This arm holds the right half of a 1.5 m plastering blade in front of a lifting carriage. A mirrored one does the left. x is from the mast's middle, y runs towards the wall, z is up from the carriage's underside, and nothing may hang below z = 0.

- Guide block: flat face at x = 130, four M6 threads at y = 495 ± 26.5, z = 46 ± 20.
- Carriage bridge: its end is at x = 129.5, and a shim, picked from 0.2 to 0.8 mm thick, fills the gap to x = 130. M8 threads at y = 540, z = 20 and 65.
- Blade: its face is the plane y = 750, M6 threads at x = 180 and 230, z = 17. The trough's 2 mm sheet hangs down between blade and arm, so the arm's mounting face is the plane y = 748.
- A mortar trough lies above, from y = 632 to the blade, with its underside at z = 36.

Worst regular share: 500 N down at y = 779, with mortar heaped at one end. A blade that catches can multiply this for a moment. Wet mortar; 200 a year.

Two mounting faces stand at right angles, x = 130 and y = 748. One sheet with one bend gives both, with no weld in the load path.

The web lies flat against the guide block and the bridge's shim. It is 94 mm high there, which takes in both screw patterns, and slopes down towards the trough. From y = 629 only 33 mm remain, to pass 3 mm under the trough. The flange turns outwards to x = 250, so its screws sit clear of the bend.

The low part is the weak section. With 500 N at 150 mm it sees 75 N m; a 6 x 33 mm section has a modulus of 1,089 mm³, so that is 69 MPa. S355 leaves about five times for a blade that catches, where mild steel would leave just over three.

The web steps down to that section at y = 629, on the edge that the load pulls. A sharp inner corner more than doubles the stress at that spot, and a blade that catches again and again can start a crack there. So the corner has a radius of 5 mm, which still clears the trough by 2 mm. With it, the stress there is about 1.7 times the 69 MPa, or 117 MPa, and S355 leaves three times even at that spot.

The bend has an inner radius of 8 mm. Plain S355 of 6 mm asks for at least 10 mm, so the sheet must be ordered as the cold-forming grade S355MC, which is as strong and bends to 8 mm with ease. The arm is cut by laser, tumbled to take off sharp edges, and powder coated against wet mortar.

The part in build123d (millimetres):

```python
"""Right arm."""

import math
from collections import namedtuple
from build123d import *

LEFT = (-1, 0, 0)
WALL = (0, 1, 0)
SIDES = (-1, 1)
PITCH = {3: 0.5, 4: 0.7, 5: 0.8, 6: 1.0, 8: 1.25, 10: 1.5, 12: 1.0, 16: 2.0, 22: 1.0}
CORE = {3: 2.5, 4: 3.3, 5: 4.2, 6: 5.0, 8: 6.8, 10: 8.5, 12: 11.0, 16: 14.0}
CLEAR = {3: 3.4, 4: 4.5, 5: 5.5, 6: 6.6, 8: 9.0, 10: 11.0}
MAST_T = 20
MAST_Y = 420
BLOCK_H = 30
BLOCK_SCREWS = (53, 40)
STAGE_W = 200
STAGE_D = 50
STAGE_Y = MAST_Y + MAST_T + BLOCK_H
CARRIAGE_BLOCK_Z = 46
SIDE_RAIL_Y = STAGE_Y + STAGE_D / 2
ARM_X, ARM_T, ARM_R, ARM_H, ARM_Y, ARM_TIP_H, ARM_FLANGE_END = STAGE_W / 2 + BLOCK_H, 6, 8, 94, 459, 33, 250
BRIDGE_Y = 530
BRIDGE_T = 20
BRIDGE_SCREW_Z = (20, 65)
BLADE_Y = 750
BLADE_SCREW_Z = 17
ARM_SCREW_X = (180, 230)
TROUGH_T = 2
TROUGH_Y = 632
Bore = namedtuple("Bore", "at along d depth kind blind cbore csk", defaults=("drill", False, None, 0))


def clearance(at, along, size, depth, cbore=None, csk=0):
    return Bore(Vector(at), Vector(along), CLEAR[size], depth, "drill", False, cbore, csk)


def pilot_d(hole):
    """The drill that goes before a tap or a reamer."""
    return CORE[hole.d] if hole.kind == "tap" else hole.d - 0.2 if hole.kind == "ream" else hole.d


def pilot_depth(hole):
    """Full-diameter depth of that drill in a blind hole."""
    return hole.depth + (3 * PITCH[hole.d] if hole.kind == "tap" else 1.5)


def grid(a, b):
    return [(i * a / 2, j * b / 2) for i in SIDES for j in SIDES]


def facing(at, z_dir, x_dir=None):
    return Location(Plane(origin=at, z_dir=z_dir, x_dir=x_dir))


def outline(corners):
    """A face through corners (u, v) or (u, v, radius)."""
    points, arcs = [Vector(c[0], c[1]) for c in corners], []
    for k, corner in enumerate(corners):
        p, radius = points[k], corner[2] if len(corner) > 2 else 0
        a, b = (points[k - 1] - p).normalized(), (points[(k + 1) % len(points)] - p).normalized()
        half = math.radians(a.get_angle(b)) / 2
        reach = radius / math.tan(half)
        arcs.append((p + a * reach, p + (a + b).normalized() * (radius / math.sin(half) - radius) if radius else None, p + b * reach))
    edges = []
    for (start, middle, end), after in zip(arcs, arcs[1:] + arcs[:1]):
        if middle is not None:
            edges.append(Edge.make_three_point_arc(start, middle, end))
        if (after[0] - end).length > 1e-6:
            edges.append(Edge.make_line(end, after[0]))
    face = Face(Wire(edges))
    return face if face.normal_at().Z > 0 else -face


def beside(path, t, r):
    """Both faces of a bent sheet: the given line, and the one t to its left, each with its bend radii."""
    points, near, far = [Vector(*p) for p in path], [], []
    for k, p in enumerate(points):
        a = (p - points[k - 1] if k else points[1] - p).normalized()
        b = (points[k + 1] - p).normalized() if k < len(points) - 1 else a
        turn, left = a.cross(b).Z, Vector(-a.Y - b.Y, a.X + b.X) / (1 + a.dot(b))
        radii = (0, 0) if abs(turn) < 1e-9 else (r + t, r) if turn > 0 else (r, r + t)
        near.append((p.X, p.Y, radii[0]))
        far.append((p.X + t * left.X, p.Y + t * left.Y, radii[1]))
    return near, far


def folded(path, t, r):
    near, far = beside(path, t, r)
    return near + far[::-1]


def pad(corners, plane, start, end, mode=Mode.ADD):
    """Extrudes an outline along its plane's normal."""
    extrude(plane.offset(start) * outline(corners), end - start, dir=plane.z_dir, mode=mode)


def drill(holes):
    """Cuts holes with their counterbores, countersinks and, below blind ones, the pilot hole."""
    for form in dict.fromkeys(h[2:] for h in holes):
        alike = [h for h in holes if h[2:] == form]
        h, r = alike[0], alike[0].d / 2
        mouth = [(h.cbore[0] / 2, 0), (h.cbore[0] / 2, h.cbore[1]), (r, h.cbore[1])] if h.cbore else [(h.csk / 2, 0), (r, h.csk / 2 - r)] if h.csk else [(r, 0)]
        floor = [(r, h.depth), (0, h.depth)]
        if h.blind:
            core = pilot_d(h) / 2
            floor = [(r, h.depth), (core, h.depth), (core, pilot_depth(h)), (0, pilot_depth(h) + 0.6 * core)]
        tool = Solid.revolve(Plane.XZ * outline([(0, 0), *mouth, *floor]), 360, Axis.Z)
        with Locations(*[facing(h.at, h.along) for h in alike]):
            add(tool, mode=Mode.SUBTRACT)


ARM_FACE_Y = BLADE_Y - TROUGH_T
ARM_BLOCK_HOLES = [clearance((ARM_X + ARM_T, SIDE_RAIL_Y + u, CARRIAGE_BLOCK_Z + v), LEFT, 6, ARM_T) for u, v in grid(*BLOCK_SCREWS)]
ARM_BRIDGE_HOLES = [clearance((ARM_X + ARM_T, BRIDGE_Y + BRIDGE_T / 2, z), LEFT, 8, ARM_T) for z in BRIDGE_SCREW_Z]
ARM_BLADE_HOLES = [clearance((x, ARM_FACE_Y - ARM_T, BLADE_SCREW_Z), WALL, 6, ARM_T) for x in ARM_SCREW_X]

shoulder = BRIDGE_Y + BRIDGE_T + 10
with BuildPart() as arm:
    pad(folded([(ARM_FLANGE_END, ARM_FACE_Y), (ARM_X, ARM_FACE_Y), (ARM_X, ARM_Y)], ARM_T, ARM_R), Plane.XY, 0, ARM_TIP_H)
    # The web's outline overlaps the low part, so that the inner corner that the load pulls gets its radius of 5
    pad([(ARM_Y, 0), (TROUGH_Y + 8, 0), (TROUGH_Y + 8, ARM_TIP_H), (TROUGH_Y - 3, ARM_TIP_H, 5), (TROUGH_Y - 3, ARM_H - 22, 4), (shoulder, ARM_H, 20), (ARM_Y, ARM_H, 4)],
        Plane.YZ, ARM_X, ARM_X + ARM_T)
    drill(ARM_BLOCK_HOLES + ARM_BRIDGE_HOLES + ARM_BLADE_HOLES)

result = arm.part
```
